On top of a driverless truck, a hood has to shield a navigation lidar and a depth camera from dust and knocks without blinding them. It closes against an upright plate, the datum for depth, with two M4 threads 330 mm apart, 111 mm below the lidar's beam. The lidar's axis is 75 mm in front of the plate; its optics are 18 mm high, and their pulse mustn't be mirrored back into them. It looks through glued flat panes, 28 mm high and 2 mm thick: one of 315 mm in front, one of 127 mm in each flank. To the rear it looks through an open slot in the plate, 344 mm long and 23 mm high. The camera's face, 144 mm forward and 95 mm below the beam, looks down and 30° ahead through three lenses 28 mm apart. Cables leave by the left flank, seen from the front, 70 mm forward and 40 mm below the beam. Indoor use; 200 a year.

At 200 a year a vacuum-formed shell suits best: one simple form, and ABS that is light and tough enough for knocks. The hood is a box open at the back, up to 175 mm deep and 151 high with its flange, with 2.2 mm walls and 3° of draft so that it leaves the form.

Front and flanks are flat, because a curved pane would bend the beam. They lean by 7°, so reflections of the pulse miss the receiver. The openings are routed 23 mm high, 2.5 mm a side over the optics, and each pane overlaps its opening by 2.5 mm for glue. The solid corners between them hide about 12° each, and those between the flanks' openings and the plate's slot about 6° each, which the map has to leave out.

The lower corners are bevelled, and the flat flange that fills them at the back takes the two screws. Three 24 mm holes in the floor serve the camera, and a 25 mm hole the cables. All four stay open, like the plate's slot, so the hood keeps off falling dust but doesn't seal out dust in the air.

The part in CadQuery (millimetres):

```python
"""Sensor hood. Vacuum-formed ABS. The lidar looks through flat panes of its colour in the front and the flanks, the depth camera out of three holes in its floor.

Drawn in the truck's axes: the plate's face lies at x = -130 with the front toward -x, and the lidar's beam at z = 2030."""

import math
import cadquery as cq

CLEAR = {3: 3.4, 4: 4.5, 5: 5.5, 6: 6.6, 8: 9, 10: 11, 12: 13.5, 16: 17}  # ISO 273 clearance holes
HEIGHT = 2060
HOOD_FRONT, HOOD_REAR, HOOD_HALF, HOOD_LOW, HOOD_BEVEL, HOOD_R = -298, -130, 184, 1918, 46, 20
HOOD_WALL, HOOD_FLANGE, DRAFT = 2.2, 1909, 3  # wall, height of the flange's lower edge, draft in degrees
HOOD_SCREWS = [(y, 1919) for y in (-165, 165)]
LIDAR_SHELF = 1964
SHELF_KNEE = -242
HOOD_LEAN = 7  # of its front and flanks, so that the panes mirror the lidar's pulse past its receiver
BEAM_UP = 66
VIEW_H = 23
VIEW_R = 6.5
BEAM_Z = LIDAR_SHELF + BEAM_UP
FRONT_VIEW = 310
FLANK_VIEW = 122
FLANK_VIEW_X = -201
CAMERA_TILT, CAMERA_DOWN, CAMERA_W, CAMERA_H = 30, 16.5, 26, 25
LENSES = [(0, y) for y in (-28, 0, 28)]
LENS_WAY = 24
HEAD_WAY = (-200, 1990, 25)  # x, z and diameter of the cables' way through the +y flank


def sin(degrees):
    return math.sin(math.radians(degrees))


def cos(degrees):
    return math.cos(math.radians(degrees))


def tan(degrees):
    return math.tan(math.radians(degrees))


HOOD_FACE = cq.Plane(
    origin=(HOOD_FRONT, 0, (HOOD_LOW + HEIGHT) / 2),
    xDir=(0, -1, 0),
    normal=(-cos(HOOD_LEAN), 0, sin(HOOD_LEAN)),
)
CAMERA_BACK = cq.Plane(
    cq.Location((SHELF_KNEE, 0, LIDAR_SHELF), (0, 180 + CAMERA_TILT, 0))
    * cq.Location((CAMERA_W / 2, 0, CAMERA_DOWN))
)  # z along the camera's view


def shield(inset):
    """The sensor hood's outline, seen from the front."""
    knee = HOOD_HALF - (HEIGHT - HOOD_LOW - HOOD_BEVEL) * tan(HOOD_LEAN)
    middle = (45 + HOOD_LEAN) / 2  # direction in which the knee moves inward
    shift = inset / cos((45 - HOOD_LEAN) / 2)
    half = [
        (knee - HOOD_BEVEL - inset * tan(22.5), HOOD_LOW + inset),
        (knee - shift * cos(middle), HOOD_LOW + HOOD_BEVEL + shift * sin(middle)),
        (HOOD_HALF - inset * tan((90 + HOOD_LEAN) / 2), HEIGHT - inset),
    ]
    return [(-y, z) for y, z in half[::-1]] + half


def view(length):
    """An opening at the height of the lidar's beam."""
    return cq.Sketch().rect(length, VIEW_H).vertices().fillet(VIEW_R)


def hood_form(wall, beyond=0):
    """The hood's outside, or with a wall the tool that it is formed over."""
    inset = wall - beyond * tan(DRAFT)
    depth = HOOD_REAR + HOOD_R - HOOD_FRONT
    form = (
        cq.Workplane("YZ", origin=(HOOD_REAR + beyond, 0, 0))
        .polyline(shield(inset))
        .close()
        .workplane(offset=-depth)
        .polyline(shield(inset + depth * tan(DRAFT)))
        .close()
        .loft()
    )
    form = (
        form.edges()
        .filter(lambda e: e.BoundingBox().xlen > depth / 2 and e.Center().z < 2000)
        .fillet(HOOD_R - wall)
    )
    form = (
        form.edges()
        .filter(lambda e: e.BoundingBox().xlen > depth / 2 and e.Center().z > 2000)
        .fillet(8 - wall)
    )
    front = cq.Workplane(HOOD_FACE).workplane(offset=-wall).rect(600, 600).extrude(100)
    return form.cut(front).faces("<X").edges().fillet(6 - wall)


plate = cq.Workplane("XY").box(
    HOOD_WALL, 2 * HOOD_HALF, HEIGHT - HOOD_FLANGE, centered=(False, True, False)
).translate((HOOD_REAR - HOOD_WALL, 0, HOOD_FLANGE))

screws = (
    cq.Workplane("YZ", origin=(HOOD_REAR - HOOD_WALL, 0, 0))
    .pushPoints(HOOD_SCREWS)
    .circle(CLEAR[4] / 2)
    .extrude(HOOD_WALL)
)
head_way = (
    cq.Workplane("XZ")
    .pushPoints([HEAD_WAY[:2]])
    .circle(HEAD_WAY[2] / 2)
    .extrude(-HOOD_HALF)
)
lens_ways = (
    cq.Workplane(CAMERA_BACK)
    .workplane(offset=CAMERA_H - 5)
    .pushPoints(LENSES)
    .circle(LENS_WAY / 2)
    .extrude(30)
)
front_view = (
    cq.Workplane("YZ", origin=(HOOD_FRONT, 0, BEAM_Z))
    .placeSketch(view(FRONT_VIEW))
    .extrude(15)
)
flank_views = (
    cq.Workplane("XZ", origin=(FLANK_VIEW_X, 0, BEAM_Z))
    .placeSketch(view(FLANK_VIEW))
    .extrude(HOOD_HALF, both=True)
)

hood = (
    hood_form(0)
    .union(plate)
    .cut(hood_form(HOOD_WALL, beyond=2))
    .cut(screws)
    .cut(head_way)
    .cut(lens_ways)
    .cut(front_view)
    .cut(flank_views)
)

result = hood
```
